- Carries a robot's tilting head from both sides and houses its two belt drives; 200 a year.
- Datum: wrist centre, x toward the tool.
- Rear hub at x −271: Ø150, Ø90 pilot 4 high, eight M6 threads on Ø136, 12° and 32° from top and bottom, and a Ø6 dowel on the same circle at the top.
- Head: 106 wide, round to R52 at its rear, 118 high from x 61 to 114; tilts 130° each way about the cross axis.
- Near-side reducer on that axis: Ø85 body, 86 mm square flange seated 66 out, twelve M4 on Ø94.
- Far-side bearing: Ø78 × 10, at 56 to 66 out.
- Bearing cartridges: Ø40, seated 66 out, four M4 on Ø52; near side at x −215, far side at −165. Mitre gears in grease lie between them; the M4 screws are coated to seal their through threads.
- Shaft bearing: Ø22 × 7, from x −134 forward.
- Belts run from each cartridge to the cross axis, outside the 66 mm seats, under covers. Each has an idler on an arm, held by an M6 screw at x −65, 29 above centre on the near side and 29 below on the far side.
- Whole wrist under 220 wide. Payload 16 kg; 150 N m peak on both axes.

A closed gear room behind two open cheeks is hard to mill from solid, so the fork is cast in sand with a core. A356 keeps the arm's end light. The bearing and reducer seats are then milled.

- **Cheeks:** the gap is 110 mm, 2 mm clear of the head on each side. They reach 80 mm from centre, which leaves up to 30 mm per side for a cover within the width.
- **Belt pockets:** 14 mm deep, with floors at 66 mm. The wall left, about 11 mm at the cheeks and 12 beside the gear room, carries reducer, bearing and cartridges, while the pocket's rims stiffen the cheek and take the cover screws.
- **Gear room:** 108 × 86, rounded, closed toward the head except for a threaded hole that gives access to the shaft's end.
- **Rear flange:** Ø150 × 10. Cast flutes and a milled neck let a driver reach the ring of screws.
- **Grease:** threaded holes above and below serve to fill and drain.
- **Shaft bearing:** its seat is slightly tight, to hold when the aluminium warms.

CAD program (FreeCAD, mm):

```python
"""Fork."""

import math

import FreeCAD as App
import Part
from FreeCAD import Vector

STOCK, DRAFT, CAST_FILLET = 3, 1.2, 5  # on castings
LEAD = 0.5
WARM_TIGHT = {22: 0.015, 30: 0.02, 37: 0.02}
SLIP = 0.02
GAUGE_D, GAUGE_L = 5, 6  # a pair of reamed holes across each axis takes the gauge that sets its zero
DOWEL_D = 6
DOWEL_FIT = 0.02
PITCH = {3: 0.5, 4: 0.7, 5: 0.8, 6: 1, 8: 1.25, 10: 1.5, 12: 1.75}
TAP_DRILL = {3: 2.5, 4: 3.3, 5: 4.2, 6: 5, 8: 6.8, 10: 8.5, 12: 10.2}
CLEARANCE = {3: 3.4, 4: 4.5, 5: 5.5, 6: 6.6, 8: 9, 10: 11, 12: 13.5}
WAVE5 = dict(body=85, flange=86, corner=22, pcd=94,  # a square flange, with three screws in each corner
             angles=[corner + side for corner in range(45, 360, 90) for side in (-9, 0, 9)], screw=4)
B6812 = (60, 78, 10, 66)
B608 = (8, 22, 7, 12.5)
PLUG_D = 10
MITRE = dict(hub=30)
A5_APEX, A6_APEX = -215, -165  # behind the wrist centre
IDLER = dict(pivot=(-65, 29), screw=6)
CARTRIDGE = dict(d=40, pcd=52, count=4, screw=4)
FORK_REAR, FORK_FLANGE_D, FORK_FLANGE_H = -271, 150, 10
FORK_PILOT, FORK_PILOT_H = 90, 4
FORK_H, FORK_HALF, FORK_GAP, FORK_CROWN_D, THROAT, THROAT_TOP = 110, 80, 55, 124, (-112, 36), -136
RING_PCD, RING_ANGLES, RING_SCREW = 136, (12, 32), 6
FLUTE_D, NECK_W = 12, 10  # room for the ring screws and their driver
FORK_ROOM, FORK_ROOM_END, FORK_ROOM_R, FORK_WINDOW = (108, 86), -134, 22, 84
BELT_FLOOR, BELT_POCKET, BELT_POCKET_REAR, BELT_POCKET_R = 66, 82, -248, 33
THROAT_PLUG = dict(d=16)  # over the centre shaft's end screw
COVER_SCREW, COVER_SCREW_R, COVER_PITCH, COVER_REAR_SCREW = 5, 48.5, 62.5, (-246, 33)
FORK_PLUG_AT = (-178, -46)
FORK_CLIPS_AT = ((-95, -61, FORK_H / 2), (-212, -68, FORK_H / 2), (-241, 0, FORK_CROWN_D / 2))
SLOPE = math.tan(math.radians(DRAFT))


def pos(x, y, z=0):
    return App.Placement(Vector(x, y, z), App.Rotation())


def up(z):
    return pos(0, 0, z)


def tilt(angle):
    return App.Placement(Vector(), App.Rotation(Vector(1, 0, 0), angle))


def spin(angle):
    return App.Placement(Vector(), App.Rotation(Vector(0, 0, 1), angle))


UP, DOWN = App.Placement(), tilt(180)
FRONT, REAR = spin(90) * tilt(90), spin(-90) * tilt(90)
NEAR, FAR = tilt(90), spin(180) * tilt(90)


def circle_of(place, pcd, count, first=0.0):
    """Seats on a pitch circle about the place's z."""
    return [place * spin(first + k * 360 / count) * pos(pcd / 2, 0) for k in range(count)]


def turned(place, *corners):
    """A solid turned about the place's z, with its half section through (diameter, z)."""
    points = [Vector(d / 2, 0, z) for d, z in corners]
    section = Part.Face(Part.makePolygon(points + points[:1]))
    return section.revolve(Vector(0, 0, 0), Vector(0, 0, 1), 360).transformed(place.toMatrix())


def disc(place, d, z0, z1):
    return Part.makeCylinder(d / 2, abs(z1 - z0), Vector(0, 0, min(z0, z1))).transformed(place.toMatrix())


def rounded_rectangle(x0, x1, width, corner, z):
    """A wire from x0 to x1, centred in y."""
    y = width / 2 - corner
    centres = [(x1 - corner, y), (x0 + corner, y), (x0 + corner, -y), (x1 - corner, -y)]
    arcs = [Part.makeCircle(corner, Vector(cx, cy, z), Vector(0, 0, 1), 90 * k, 90 * k + 90) for k, (cx, cy) in enumerate(centres)]
    edges = []
    for arc, following in zip(arcs, arcs[1:] + arcs[:1]):
        edges += [arc, Part.makeLine(arc.Vertexes[-1].Point, following.Vertexes[0].Point)]
    return Part.Wire(edges)


def pad(place, x0, x1, width, corner, z0, z1):
    """A straight pad, or pocket, with rounded corners."""
    outline = Part.Face(rounded_rectangle(x0, x1, width, corner, z0))
    return outline.extrude(Vector(0, 0, z1 - z0)).transformed(place.toMatrix())


def bore(place, d, depth, lead=1.0):
    """A seat that goes down from the place, with a lead-in at its mouth."""
    return turned(place, (0, 0), (d + 2 * lead, 0), (d, -lead), (d, -depth), (0, -depth))


def holes(seats, d, depth, above=0.0):
    return [disc(seat, d, -depth, above) for seat in seats]


def tapped(seats, size, depth):
    """Blind threads; the tap drill goes three pitches deeper."""
    core = TAP_DRILL[size]
    floor = -(depth + 3 * PITCH[size])
    return [turned(seat, (0, 0), (size, 0), (size, -depth), (core, -depth), (core, floor), (0, floor - 0.3 * core)) for seat in seats]


def gauge_hole(seat, depth=GAUGE_L):
    """Reamed blind, with the drill a little deeper."""
    core = GAUGE_D - 0.2
    return turned(seat, (0, 1), (GAUGE_D, 1), (GAUGE_D, -depth), (core, -depth), (core, -depth - LEAD), (0, -depth - LEAD - 0.3 * core))


def warm_seat(bearing):
    """The bore in aluminium that grips a bearing's outer ring."""
    return bearing[1] - WARM_TIGHT[bearing[1]]


def side_view(*points):
    """A face in the XZ plane through straight runs."""
    corners = [Vector(x, 0, z) for x, z in points]
    return Part.Face(Part.makePolygon(corners + corners[:1]))


def across(face, y0, y1):
    return face.translated(Vector(0, y0, 0)).extrude(Vector(0, y1 - y0, 0))


RING_SPOTS = [spin(90 * half + side * angle) * pos(RING_PCD / 2, 0) for half in (1, -1) for side in (1, -1) for angle in RING_ANGLES]
RING_SEATS = [FRONT * up(FORK_REAR + FORK_FLANGE_H) * spot for spot in RING_SPOTS]
COVER_SPOTS = [(COVER_SCREW_R, 0), *[(-k * COVER_PITCH, side * COVER_SCREW_R) for k in range(4) for side in (1, -1)], *[(COVER_REAR_SCREW[0], side * COVER_REAR_SCREW[1]) for side in (1, -1)]]
COVER_SIDES = (NEAR, tilt(-90))  # x points toward the tool on both
COVER_SEATS = [side * pos(*spot, FORK_HALF) for side in COVER_SIDES for spot in COVER_SPOTS]
IDLER_SEATS = [side * pos(*IDLER["pivot"], BELT_FLOOR) for side in COVER_SIDES]
A5_CROSS, A6_CROSS = pos(A5_APEX, 0) * NEAR, pos(A6_APEX, 0) * FAR
A5_CASE_SPOTS = [spin(angle) * pos(WAVE5["pcd"] / 2, 0) for angle in WAVE5["angles"]]
A5_CASE_SEATS = [NEAR * up(BELT_FLOOR) * spot for spot in A5_CASE_SPOTS]
FORK_PLUG_SEATS = [half * pos(*FORK_PLUG_AT, FORK_H / 2) for half in (UP, DOWN)]  # fill and drain
FORK_CLIP_SEATS, THROAT_SEAT = [pos(*spot) for spot in FORK_CLIPS_AT], FRONT * up(THROAT[0])
FORK_DOWEL = pos(0, RING_PCD / 2)
FORK_GAUGE = pos(0, FORK_GAP + 6, -FORK_H / 2) * DOWN


def cartridge_seats(apex):
    return circle_of(apex * up(BELT_FLOOR), CARTRIDGE["pcd"], CARTRIDGE["count"], 45)


def fork_blank():
    """The fork as cast, before it is cored."""
    nose, shoulder = FORK_H / 2, FORK_REAR + FORK_FLANGE_H

    # The flange's front falls away from the parting
    front = shoulder + STOCK + FORK_FLANGE_D / 2 * SLOPE / 2
    high = FORK_FLANGE_D
    drafted = side_view((FORK_REAR, -high), (FORK_REAR, high), (front - high * SLOPE, high), (front, 0), (front - high * SLOPE, -high))
    flange = disc(FRONT, FORK_FLANGE_D, FORK_REAR - 2 * STOCK, shoulder + 2 * STOCK)
    flange = flange.common(across(drafted, -FORK_FLANGE_D, FORK_FLANGE_D))

    rear = shoulder + LEAD
    runs = Part.makePolygon([Vector(0, 0, nose), Vector(rear, 0, nose), Vector(rear - nose * SLOPE, 0, 0), Vector(rear, 0, -nose), Vector(0, 0, -nose)])
    arc = Part.Arc(Vector(0, 0, -nose), Vector(nose, 0, 0), Vector(0, 0, nose)).toShape()
    cheek = across(Part.Face(Part.Wire([arc] + runs.Edges)), -FORK_HALF, FORK_HALF)
    crown = disc(FRONT, FORK_CROWN_D, shoulder, THROAT[0])
    blank = flange.fuse(cheek).fuse(crown).removeSplitter()

    gap_h = FORK_CROWN_D / 2 + 1
    grow = gap_h * SLOPE
    gap_end = THROAT[0] + 4 * nose + 40
    gap = Part.makeLoft([
        rounded_rectangle(THROAT[0], gap_end, 2 * FORK_GAP, 10, 0),
        rounded_rectangle(THROAT[0] - grow, gap_end + grow, 2 * (FORK_GAP + grow), 10 + grow, gap_h),
    ], True, True)
    for half in (UP, DOWN):
        blank = blank.cut(gap.transformed(half.toMatrix()))
    for side in (1, -1):
        slope = side_view((THROAT[0] + 6, side * (THROAT[1] - 6)), (THROAT_TOP - 6, side * (FORK_CROWN_D / 2 + 6)), (THROAT[0] + 6, side * (FORK_CROWN_D / 2 + 6)))
        blank = blank.cut(across(slope, 1 - FORK_GAP, FORK_GAP - 1))
    # Flutes that lead the driver to the screw ring
    flutes = holes([seat * up(THROAT[0] - shoulder) for seat in RING_SEATS[1::2]], FLUTE_D, THROAT[0] - shoulder - 2 * STOCK)
    return blank.cut(flutes)


def fork_core():
    """The room for the two mitre pairs."""
    core = pad(FRONT, -FORK_ROOM[0] / 2, FORK_ROOM[0] / 2, FORK_ROOM[1], FORK_ROOM_R, FORK_REAR + FORK_FLANGE_H + 8, FORK_ROOM_END - STOCK)
    core = core.makeFillet(CAST_FILLET, [e for e in core.Edges if e.BoundBox.XLength < 0.01])
    core = core.fuse(disc(FRONT, FORK_WINDOW, FORK_REAR - 50, FORK_REAR + 30))
    for cross in (A5_CROSS, A6_CROSS):
        core = core.fuse(disc(cross, CARTRIDGE["d"] - 2 * STOCK, 0, FORK_HALF + 35))
    return core.removeSplitter()


def belt_room(place):
    """The pocket under a side cover."""
    z0, z1 = BELT_FLOOR, BELT_FLOOR + FORK_HALF
    belt = pad(place, BELT_POCKET_REAR, BELT_POCKET_R - 10, BELT_POCKET, BELT_POCKET_R, z0, z1)
    size = WAVE5["flange"] + 1
    case = pad(place, -size / 2, size / 2, size, WAVE5["corner"] + 0.5, z0, z1)
    return belt.fuse(case).removeSplitter()


fork = fork_blank().cut(fork_core())

# Flange toward the rear hub, and the centre shaft's bearing
fork = fork.cut(bore(REAR * up(-FORK_REAR), FORK_PILOT, FORK_PILOT_H + LEAD))
fork = fork.cut(holes(RING_SEATS, CLEARANCE[RING_SCREW], FORK_FLANGE_H))
fork = fork.cut(holes([FRONT * up(FORK_REAR + FORK_FLANGE_H) * FORK_DOWEL], DOWEL_D + DOWEL_FIT, FORK_FLANGE_H))
fork = fork.cut(disc(FRONT, MITRE["hub"] + 6, FORK_ROOM_END - 2 * STOCK, FORK_ROOM_END))
fork = fork.cut(bore(REAR * up(-FORK_ROOM_END), warm_seat(B608), B608[2], LEAD))
fork = fork.cut(disc(FRONT, B608[1] - 4, FORK_ROOM_END, FORK_ROOM_END + B608[2] + 1.5))
fork = fork.cut(holes([THROAT_SEAT], THROAT_PLUG["d"], THROAT[0] - FORK_ROOM_END, 1))
neck = Part.makeBox(NECK_W, 2 * FORK_FLANGE_D, FORK_H, Vector(FORK_REAR + FORK_FLANGE_H, -FORK_FLANGE_D, FORK_H / 2 - 3))
for half in (UP, DOWN):
    fork = fork.cut(neck.transformed(half.toMatrix()))
fork = fork.cut(holes(FORK_PLUG_SEATS, PLUG_D, FORK_H / 3))
fork = fork.cut(tapped(FORK_CLIP_SEATS, 5, 8))
fork = fork.cut(gauge_hole(FORK_GAUGE))

# Belt pockets and the seats in their floors
for side in COVER_SIDES:
    fork = fork.cut(belt_room(side))
fork = fork.cut(tapped(COVER_SEATS, COVER_SCREW, 11))
wall = BELT_FLOOR - FORK_GAP + 2
for cross in (A5_CROSS, A6_CROSS):
    fork = fork.cut(bore(cross * up(BELT_FLOOR), CARTRIDGE["d"], wall))
    fork = fork.cut(holes(cartridge_seats(cross), CARTRIDGE["screw"], wall + 4))
fork = fork.cut(bore(NEAR * up(BELT_FLOOR), WAVE5["body"], wall, LEAD))
fork = fork.cut(holes(A5_CASE_SEATS, WAVE5["screw"], wall))
fork = fork.cut(holes(IDLER_SEATS, IDLER["screw"], wall))
fork = fork.cut(bore(FAR * up(BELT_FLOOR), B6812[1] + SLIP, wall, LEAD))

result = fork.removeSplitter()
Part.show(result)
```
